Chassis of a folding mini quadcopter; 500,000 a year. In mm: x from the centreline, y tailward, z up from the tips of the front legs.
- Four arms swing on 3.6 pivots, 3.7 long. Front: (±20.05, -24.5), neck underside z 34, open 30° ahead of square, folding 112° rearward. Rear: (±21.4, 42.8), z 11.5, open 32° behind square, folding 114° forward. Necks are 9 wide with 35° bottom edges. Hold both ends of each swing. Each pivot pushes 4 N sideways.
- Battery cartridge, 28 x 11.8, slides in from the tail to y -16, underside z 12.05, lower edges chamfered 2.9. It must enter one way only. Its sprung catch, 8 wide, points down and locks at y 52.
- Flight board: underside z 30, screws (±10.5, -13) and (±10.5, 30.5). Its contacts reach the cartridge at (±4.5, -11.2). Its power switch is pressed down at (0, -2).
- Canopy: 3.8 bosses at (±19.5, -44), z 33.9, and (±18.9, 50.7), z 11.4.
- Belly cover: screws (±10.5, -13) and (±10.5, 9.5); its posts end at z 6.4. The front pair clamps a 0.8 video board, whose lead and plug pass up through the chin.
- Nose light board: 39 x 6 x 0.8, upright from y -53.8 to -53, centre z 39.2.
- Nose band: the lamps' window, trapped between canopy and chassis in an opening 45 wide, 8 high at the lamps and 3 between them, centre z 39.2.
- Motor leads: two of 0.8 from each arm, running inward from above its pivot.

One piece should place the hinges, battery and boards, so that their errors don't add up. At 500,000 a year I mould it in ABS, with walls of 1.1 mm at the nose and up to 1.8 mm beside the battery. A slide from the tail forms the battery tunnel, with 0.5° of draft. Its lower corners are filled by 3 mm, so an upturned cartridge can't enter. Left solid, these corners would be up to 4 mm thick, so the ABS would sink there and take some five times as long to cool as the walls beside them. Each is therefore cored from below by three tapered grooves, 2 to 3 mm wide and up to 3.2 mm deep. They leave 1.1 to 2.5 mm of plastic, which takes at most about twice as long to cool as those walls. Ribs part the grooves where the belly cover's rim crosses and where the body widens.

The hinge shelves are 1.8 mm thick. Bearings bored 3.85 mm run deeper than the pivots, so each neck sits on its shelf and not on the pivot's tip. Slits 1 mm wide free a tongue in each shelf, with a bump 1.05 mm high halfway along the swing. Its 35° flank matches the neck's edge and presses the arm onto a rib at either end. The open stops reach 11.5 mm along the neck for leverage, and are braced to the walls.

Posts carry the flight board and take the belly's screws. Windows in the deck let the contacts through, one in the floor takes the catch, and ribs in the nose form the light board's slot.

The part in build123d (millimetres):

```python
"""Lower body."""

import functools
import math
from build123d import *

WALL = 1.1  # body shells
DRAFT = 1.0
BORE_DRAFT = 0.6
PLAY = 0.25  # moulded running fits, on the diameter
SMALL_PILOT = 1.1
BODY_CLEAR = 1.9
ROTOR_X = 85
ARM_LENGTH = 75
FRONT_Y, FRONT_Z, FRONT_ANGLE, FRONT_FOLD = -62, 36, -30, 112  # rotor, height of the motor's axis, arm's heading, swing
REAR_Y, REAR_Z, REAR_ANGLE, REAR_FOLD = 82.5, 13.5, 32, -114
NECK_R, NECK_LOW, NECK_TOP = 4.5, -2, 4.5
LEAD_D = 0.8
PIN_D = 3.6
PIN_H = 3.7
PIN_BOSS_D = 5.7
SEAM = FRONT_Z + NECK_LOW - 0.1  # top of the front shelf
SHELF = 1.3
LUG_FLOOR = REAR_Z + NECK_LOW - 0.1  # top of the rear shelf
KEEL = LUG_FLOOR - SHELF
DECK = 25.8  # roof of the battery tunnel
FRONT_SOCKET = FRONT_Z + NECK_TOP + 0.1
WAIST = 17.4
SPLIT_Y = 23
TAIL_Y = 55
NOSE_R, NOSE_CENTRE, NOSE_LEAN = 47, -15, 3
CHEEK_END = -36.6
CHEEK_RIM = [(23.5, -55.7), (26.1, -49), (28.0, -43), (29.5, CHEEK_END)]  # the seam along the side of the nose, at the height of the eyes
LUG = [(12, SPLIT_Y + 0.4), (17, SPLIT_Y + 0.4), (20, 24.5), (30, 31.5), (28.3, 43), (19.5, 54.2), (12, 54.2)]
EYE_X, EYE_Z, EYE_W, EYE_H, BRIDGE_H, NOSE_LIP = 16.5, 39.2, 12, 8, 3, 1.05
FRONT_BOSS, REAR_BOSS, BOSS_D = (19.5, -44), (18.9, 50.7), 3.8
DETENT_TOP_R, DETENT_H, DETENT_SLOPE, NECK_CHAMFER = 0.8, 1.05, 35, 0.5
DETENT_PRESS = 0.5  # the tongue is drawn as moulded; at either stop the neck holds it down by this much, less 0.2 of play, at 4.5 N a mm
HINGE_FLOOR = 1.8  # thickness of the shelves that bear the lower pivots and form the detents' tongues
SHELF_PLAN = [(12, CHEEK_END - 1), (26, CHEEK_END - 1), (28.6, -34.5), (28.6, -11.3), (25, -9.4), (21, -8.7), (12, -8.7)]
FRONT_SLIT = [(31, -24.3), (23.35, -24.3), (23.35, -15.5), (22, -14), (19.5, -14)]  # the slits free the tongues
REAR_SLIT, SLIT_W = [(31, 42.7), (24.7, 42.7), (24.7, 34.5), (23, 32.5), (20, 32)], 1
FRONT_STOPS, REAR_STOPS = ((-3.5, 11.5, 1.3), (13.2, 14.6, 3.3), 6), ((-3.6, 4.8, 2.0), (16.4, 19.5, 3.3), 6.4)  # open and folded stop (from and to along the arm, depth) and their height
REAR_BRACE = (11.5, 1.5, 4.2)  # the rear open stop runs on behind the neck, braced to the tail's wall: reach along the arm, wall and height
FRONT_FORK, REAR_FORK, FORK_SIZE = (14.1, 44.7, 46.8), (13.9, 26.9, 29), (1.2, 2.5)  # each holds an arm's two motor leads side by side: x, floor of the slot, top; thickness and half width
LIGHT_RIBS = ((8.8, 10.3), (11.3, 12.8))  # behind and before the light board
FLANK_VENT, FLANK_VENT_D = (21, 18), 2  # y and z
CHIN_HOLE = (-12.4, -27.6, -5.4, -19.8)  # passes the video lead's plug
BUTTRESSES = ((10.2, 11.5, 3.4), (5.2, 6.4, 6.5))  # from the front open stop to the cheek's wall
TUNNEL_Y, TUNNEL_HALF_W, TUNNEL_LOW, TUNNEL_TOP, TUNNEL_DRAFT = -16.5, 14.2, 11.85, 24.05, 0.5  # at its front end
TUNNEL_KEY = 3  # its lower corners are filled, so the cartridge enters one way up only
# Grooves that core these corners from below: y from and to, inner and outer x at 1 mm below the keel, top
CORNER_CORES = ((TUNNEL_Y, 12.8, 11.6, 14.4, 12.6), (14.4, 22.6, 11.6, 14.4, 12.6), (24.4, 53.2, 10.95, 15, 12.8))
CHIN_Y, CHIN_Z = -32.4, 19.5
KEEL_HALF_W, TAIL_HALF_W, ROOM_HALF_W = 15.65, 16.4, 14.1
NOSE_UNDERSIDE = [(CHIN_Y, CHIN_Z), (-35.6, 27.5), (-48, 28), (-52.4, SEAM - 0.6)]  # y and z
DECK_WINDOWS = ((1.4, -14.5, 7.6, 4), (-7.6, -14.5, -1.4, 4), (-12.5, 7, 12.5, 27), (-12.5, 34, 12.5, 51))
BELLY_POST_TOP, BELLY_POSTS = 6.4, ((10.5, -13), (10.5, 9.5))
CATCH_Y = 52
CATCH_HALF_W = 4
FLOOR_WINDOWS = ((7.5, -15, 12), (10.5, -9.5, 6), (CATCH_HALF_W + 0.5, CATCH_Y - 3.5, CATCH_Y + 0.15))  # inside the belly, and for the catch
FLIGHT_Z = 30
FLIGHT_POSTS = ((10.5, -13), (10.5, 30.5))
VIDEO_T = 0.8
LIGHT_T = 0.8
LIGHT_SIZE = (39, 6)
LIGHT_Y = -53.8
CUT = Mode.SUBTRACT


def tan(angle):
    return math.tan(math.radians(angle))


def polar(r, angle, about=(0, 0)):
    return about[0] + r * math.cos(math.radians(angle)), about[1] + r * math.sin(math.radians(angle))


FRONT_HINGE = polar(-ARM_LENGTH, FRONT_ANGLE, (ROTOR_X, FRONT_Y))
REAR_HINGE = polar(-ARM_LENGTH, REAR_ANGLE, (ROTOR_X, REAR_Y))
DETENT_ASIDE = NECK_R - NECK_CHAMFER + DETENT_TOP_R + (DETENT_H - DETENT_PRESS - (FRONT_Z + NECK_LOW - SEAM)) / tan(DETENT_SLOPE)
FRONT_DETENT, REAR_DETENT = (polar(DETENT_ASIDE / math.sin(math.radians(abs(fold) / 2)), heading + fold / 2, hinge)
                             for hinge, heading, fold in ((FRONT_HINGE, FRONT_ANGLE, FRONT_FOLD), (REAR_HINGE, REAR_ANGLE, REAR_FOLD)))


def beside(hinge, heading, points):
    """Points given along and across an arm, in the body's plan."""
    return [polar(across, heading + 90, polar(along, heading, hinge)) for along, across in points]


def rect(x0, y0, x1, y1):
    return [(x0, y0), (x1, y0), (x1, y1), (x0, y1)]


def both(half):
    """A closed outline from its +x half."""
    return [*half, *((-x, y) for x, y in reversed(half))]


def pair(*points):
    return [(side * x, *rest) for x, *rest in points for side in (1, -1)]


def inset(points, by):
    """An outline moved inward, with mitred corners."""
    corners = [Vector(*p) for p in points]
    sense = math.copysign(1, sum(a.cross(b).Z for a, b in zip(corners, corners[1:] + corners[:1])))
    moved = []
    for a, b, c in zip(corners[-1:] + corners[:-1], corners, corners[1:] + corners[:1]):
        m, n = (Vector(-d.Y, d.X).normalized() * sense for d in (b - a, c - b))
        p = b + (m + n) * (by / (1 + m.dot(n)))
        moved.append((p.X, p.Y))
    return moved


def prism(points, root, tip, draft=DRAFT, plane=Plane.XY):
    """An outline at the level root, drawn out to the level tip and narrowing on the way."""
    ends = ((points, root), (inset(points, abs(tip - root) * tan(draft)), tip))
    return Solid.make_loft([plane * Wire.make_polygon([(x, y, z) for x, y in outline]) for outline, z in ends], ruled=True)


def across_x(profile, x0, x1):
    """A side profile (y, z) drawn across the body."""
    return prism(profile, x0, x1, 0, Plane.YZ)


def post(at, d, root, tip, draft=DRAFT):
    """A round boss or core pin, d across at the level root."""
    plane, height = Plane((at[0], at[1], root), z_dir=(0, 0, math.copysign(1, tip - root))), abs(tip - root)
    return Solid.make_cone(d / 2, d / 2 - height * tan(draft), height, plane) if draft else Solid.make_cylinder(d / 2, height, plane)


def turned(profile, at=(0, 0)):
    """A profile (r, z) revolved about an upright axis."""
    return Solid.revolve(Face(Wire.make_polygon([(at[0] + r, at[1], z) for r, z in profile])), 360, Axis((*at, 0), (0, 0, 1)))


def bore(at, d, mouth, end, lead=0.3):
    """A hole with a lead-in at its mouth."""
    way = math.copysign(1, end - mouth)
    return turned([(0, mouth - way * 0.1), (d / 2 + lead + 0.1, mouth - way * 0.1), (d / 2, mouth + way * lead), (d / 2, end), (0, end)], at)


def pilot(at, d, mouth, end):
    """A drafted pilot hole for a thread-forming screw, d across at half its depth."""
    way, taper = math.copysign(1, end - mouth), abs(end - mouth) / 2 * tan(BORE_DRAFT)
    return turned([(0, mouth - way * 0.1), (d / 2 + taper + 0.25, mouth - way * 0.1), (d / 2 + taper, mouth + way * 0.15), (d / 2 - taper, end), (0, end)], at)


def nose_cone(wall, high=56):
    """All that lies behind the curved face of the nose."""
    radius = lambda z: NOSE_R - wall - (z - EYE_Z) * tan(NOSE_LEAN)
    return turned([(0, 10), (radius(10), 10), (radius(high), high), (0, high)], (0, NOSE_CENTRE))


def mirror_x(shape):
    return shape.mirror(Plane.YZ)


def band_outline(grow):
    """The nose band seen from the front: two eyes and the bridge between them."""
    a, b, waist = EYE_W / 2 + grow, EYE_H / 2 + grow, BRIDGE_H / 2 + grow
    edges = []
    for sx, sz in ((1, 1), (1, -1), (-1, 1), (-1, -1)):
        at = lambda x, z: Vector(sx * x, 0, EYE_Z + sz * z)
        edges += [Edge.make_bezier(at(0, waist), at(9, waist), at(EYE_X - 6, b), at(EYE_X, b)), Edge.make_bezier(at(EYE_X, b), at(EYE_X + 0.55 * a, b), at(EYE_X + a, 0.55 * b), at(EYE_X + a, 0))]
    return Wire(edges)


def band_prism(grow, front, back):
    """The band's outline drawn along y."""
    return Solid.extrude(Pos(0, front, 0) * Face(band_outline(grow)), (0, back - front, 0))


def cheeks(wall):
    """The lower half of the nose, tucked in under the eyes; with a wall, the room inside it."""
    depth, rings = EYE_Z - (SEAM - SHELF), []
    for k in range(4):
        t = (k / 3) if not wall else (k / 3) * (depth - SHELF + 0.3) / depth - 0.3 / depth
        tuck = lambda a, b, power: a * t + b * abs(t) ** power + wall * math.hypot(1, (a + b * power * abs(t) ** (power - 1)) / depth)
        middle, eye, side, z = tuck(0.45, 5.4, 2), tuck(0.6, 2.3, 3), tuck(0.6, 2.6, 2), EYE_Z - t * depth
        face = [(x, NOSE_CENTRE - math.sqrt(NOSE_R ** 2 - x * x) + back, z) for x, back in ((0, middle), (7.5, (middle + eye) / 2), (15.5, eye))]
        flank = [(x - side, y, z) for x, y in CHEEK_RIM[1:-1]] + [(CHEEK_RIM[-1][0] - side + 0.2 * wall, CHEEK_END + wall, z)]
        corner = (CHEEK_RIM[0][0] - 0.9 * side, CHEEK_RIM[0][1] + 0.6 * eye, z)
        other = lambda points: [(-x, y, z) for x, y, z in points]
        rings.append(Wire([Edge.make_spline([*other([corner, *face[:0:-1]]), *face, corner]), Edge.make_spline([corner, *flank]),
                           Edge.make_line(flank[-1], other(flank)[-1]), Edge.make_spline(other([corner, *flank])[::-1])]))
    return Solid.make_loft(rings)


def band_window():
    """The notches in which canopy and lower body trap the nose band."""
    return band_prism(0, -66, -52).cut(nose_cone(WALL + 1.6))


def nose_lip():
    """The rim that frames the band from below."""
    face = turned([(0, SEAM - SHELF), (NOSE_R + 0.15, SEAM - SHELF), (NOSE_R + 0.3, EYE_Z), (0, EYE_Z)], (0, NOSE_CENTRE))
    return (band_prism(NOSE_LIP, -66, -52) & face).cut(nose_cone(WALL + 1.2))


def chassis_room():
    """The room over the battery deck and in the chin."""
    profile = [(SPLIT_Y + 4, DECK), (TUNNEL_Y - WALL, DECK), (TUNNEL_Y - WALL - 0.2, CHIN_Z + SHELF), (CHIN_Y + 0.8, CHIN_Z + SHELF), (-34.8, 28.6), (-47.5, 29.1), (-51.4, SEAM), (-51.6, 45), (SPLIT_Y + 4, 45)]
    return across_x(profile, -20, 20) & prism(rect(-ROOM_HALF_W, -60, ROOM_HALF_W, 40), CHIN_Z, 46, -BORE_DRAFT)


def tunnel(end=TAIL_Y + 1):
    """The battery tunnel, drafted for a slide that leaves at the tail."""
    section = both([(TUNNEL_HALF_W - TUNNEL_KEY, TUNNEL_LOW), (TUNNEL_HALF_W, TUNNEL_LOW + TUNNEL_KEY), (TUNNEL_HALF_W, TUNNEL_TOP)])
    return prism(section, -TUNNEL_Y, -end, -TUNNEL_DRAFT, Plane.XZ)


def corner_core(y0, y1, inner, outer, top):
    """A groove under one of the tunnel's filled corners; its inner side slopes like the corner, the others are drafted."""
    low = KEEL - 1
    lean = (top - low) * tan(DRAFT)
    ends = ((rect(inner, y0, outer, y1), low), (rect(outer - lean - 0.3, y0 + lean, outer - lean, y1 - lean), top))
    return Solid.make_loft([Wire.make_polygon([(x, y, z) for x, y in outline]) for outline, z in ends], ruled=True)


def flank_vent(side, reach=TAIL_HALF_W):
    return Plane((0, *FLANK_VENT), z_dir=(side, 0, 0)) * post((0, 0), FLANK_VENT_D, TUNNEL_HALF_W, reach, -DRAFT)


def lead_fork(hinge, fork, foot):
    (x, floor, top), (thick, half) = fork, FORK_SIZE
    return prism(rect(x, hinge[1] - half, x + thick, hinge[1] + half), foot, top, BORE_DRAFT).cut(across_x(
        [(hinge[1] + y, z) for y, z in both([(LEAD_D, floor), (LEAD_D + 0.02, top - 0.4), (LEAD_D + 0.4, top + 0.1)])], x - 1, x + 2))


def rear_brace():
    """The outer end of the rear open stop, the strut that ties it to the tail's wall, and the floor between them."""
    (reach, wall, high), face, back = REAR_BRACE, NECK_R + 0.02, LUG[-1][1]
    root, tip = beside(REAR_HINGE, REAR_ANGLE, [(0, face), (reach, face)])
    end = lambda y: (tip[0] - (y - tip[1]) * tan(REAR_ANGLE), y)
    strut = [(ROOM_HALF_W, back - wall), end(back - wall), end(back), (ROOM_HALF_W, back)]
    ribs = [prism(plan, LUG_FLOOR, LUG_FLOOR + high, BORE_DRAFT) for plan in (beside(REAR_HINGE, REAR_ANGLE, rect(0, face, reach, face + wall)), strut)]
    return [prism([root, tip, *strut[2:]], LUG_FLOOR - HINGE_FLOOR, LUG_FLOOR, 0), *ribs]


@functools.cache
def make_lower_body():
    keel = [(SPLIT_Y, KEEL), (TUNNEL_Y - WALL, KEEL), (TUNNEL_Y - WALL - 0.3, CHIN_Z), *NOSE_UNDERSIDE, (SPLIT_Y, SEAM - 0.6)]
    with BuildPart() as body:
        # One side's shelves, hinge bearings, stops and detents
        add([prism(rect(0, CHEEK_END - 1, WAIST - 0.3, SPLIT_Y), SEAM - SHELF, SEAM, 0), prism(SHELF_PLAN, SEAM - HINGE_FLOOR, SEAM, 0), prism(LUG, LUG_FLOOR - HINGE_FLOOR, LUG_FLOOR, 0)])
        add(prism(rect(13, -30, 15.45, -0.5), SEAM - 0.5, FRONT_SOCKET, BORE_DRAFT))  # back of the front pocket
        add(rear_brace())
        for hinge, heading, fold, floor, (opened, folded, high) in ((FRONT_HINGE, FRONT_ANGLE, FRONT_FOLD, SEAM, FRONT_STOPS), (REAR_HINGE, REAR_ANGLE, REAR_FOLD, LUG_FLOOR, REAR_STOPS)):
            within = prism(LUG if fold < 0 else rect(0, -60, 40, 0), floor, floor + high, BORE_DRAFT)
            for (start, end, depth), angle, way in ((opened, heading, -math.copysign(1, fold)), (folded, heading + fold, math.copysign(1, fold))):
                add(prism(beside(hinge, angle, rect(start, way * (NECK_R + 0.02), end, way * (NECK_R + 0.02 + depth))), floor, floor + high, BORE_DRAFT) & within)
            add(post(hinge, PIN_BOSS_D, floor - HINGE_FLOOR, floor - PIN_H - 0.1, 0))
            add(bore(hinge, PIN_D + PLAY, floor, floor - PIN_H - 1), mode=CUT)
        for start, end, depth in BUTTRESSES:
            add(prism(beside(FRONT_HINGE, FRONT_ANGLE, rect(start, -NECK_R - 0.5, end, -NECK_R - depth)), SEAM, EYE_Z - 0.1, BORE_DRAFT))
        for plan, slit, at, floor in ((SHELF_PLAN, FRONT_SLIT, FRONT_DETENT, SEAM), (LUG, REAR_SLIT, REAR_DETENT, LUG_FLOOR)):
            bump = turned([(0, floor), (DETENT_TOP_R + DETENT_H / tan(DETENT_SLOPE), floor), (DETENT_TOP_R, floor + DETENT_H), (0, floor + DETENT_H)], at)
            add(bump & prism(plan, floor, floor + DETENT_H, 0))
            with BuildSketch(Plane.XY.offset(floor + DETENT_H)):
                for a, b in zip(slit, slit[1:]):
                    SlotCenterPoint((Vector(a) + Vector(b)) / 2, b, SLIT_W)
            extrude(amount=-HINGE_FLOOR - DETENT_H, mode=CUT)
        add(post(FRONT_BOSS, BOSS_D + 2.4, SEAM, SEAM + 1))  # ring that pilots the canopy's boss
        (x0, x1), (x2, x3) = LIGHT_RIBS  # the light board's slot, and the ledge on which it stands
        add([prism(rect(x0, LIGHT_Y + LIGHT_T, x1, LIGHT_Y + 2.2), SEAM, EYE_Z + 2.5, BORE_DRAFT), prism(rect(x2, LIGHT_Y - 1.5, x3, LIGHT_Y - 0.05), SEAM, EYE_Z, BORE_DRAFT),
             prism(rect(x0, LIGHT_Y - 1, x2 + 0.5, LIGHT_Y + 1), SEAM, EYE_Z - LIGHT_SIZE[1] / 2, 0)])
        mirror(about=Plane.YZ)
        # Nose, keel, chin and battery tunnel
        add(cheeks(0).fuse(nose_lip()).cut(cheeks(WALL), band_window()))
        add(across_x(keel, -20, 20) & prism(rect(-KEEL_HALF_W, -60, KEEL_HALF_W, 40), KEEL - 1, SEAM, -BORE_DRAFT))
        add(prism(rect(-TAIL_HALF_W, SPLIT_Y - 0.1, TAIL_HALF_W, TAIL_Y), KEEL, DECK, BORE_DRAFT))
        add([chassis_room(), tunnel(), flank_vent(1), flank_vent(-1)], mode=CUT)
        for fork in (lead_fork(FRONT_HINGE, FRONT_FORK, FRONT_SOCKET), lead_fork(REAR_HINGE, REAR_FORK, DECK)):
            add([fork, mirror_x(fork)])
        for at, floor in ((FRONT_BOSS, SEAM), (REAR_BOSS, LUG_FLOOR)):
            add([post(p, BOSS_D + PLAY, floor, floor + 7, -DRAFT) for p in pair(at)], mode=CUT)
            add([post(p, BODY_CLEAR, floor + 1, floor - HINGE_FLOOR, 0) for p in pair(at)], mode=CUT)
        # Windows in deck and floor, the catch's window and the video lead's hole
        add([prism(rect(*window), TUNNEL_TOP - 0.5, DECK + 1, -DRAFT) for window in DECK_WINDOWS], mode=CUT)
        add([prism(rect(-half, y0, half, y1), TUNNEL_LOW + 0.5, KEEL - 1, -DRAFT) for half, y0, y1 in FLOOR_WINDOWS], mode=CUT)
        add(prism(rect(*CHIN_HOLE), CHIN_Z + 2, CHIN_Z - 1, -DRAFT), mode=CUT)
        # Grooves that keep the tunnel's filled corners from sinking
        for core in CORNER_CORES:
            groove = corner_core(*core)
            add([groove, mirror_x(groove)], mode=CUT)
        # Posts for the flight board and the belly cover, and the rib that backs the power switch
        add(prism(rect(-0.7, TUNNEL_Y, 0.7, DECK_WINDOWS[0][3] + 2), DECK, FLIGHT_Z, BORE_DRAFT))
        for at in pair(*FLIGHT_POSTS):
            add(post(at, 3.6, DECK, FLIGHT_Z))
            add(pilot(at, SMALL_PILOT, FLIGHT_Z, DECK), mode=CUT)
        for at, foot in zip(pair(*BELLY_POSTS), [BELLY_POST_TOP + VIDEO_T] * 2 + [BELLY_POST_TOP] * 2):
            add(post(at, 3.4, KEEL, foot))
            add(pilot(at, SMALL_PILOT, foot, KEEL + 0.8), mode=CUT)
    return body.part


result = make_lower_body()
```
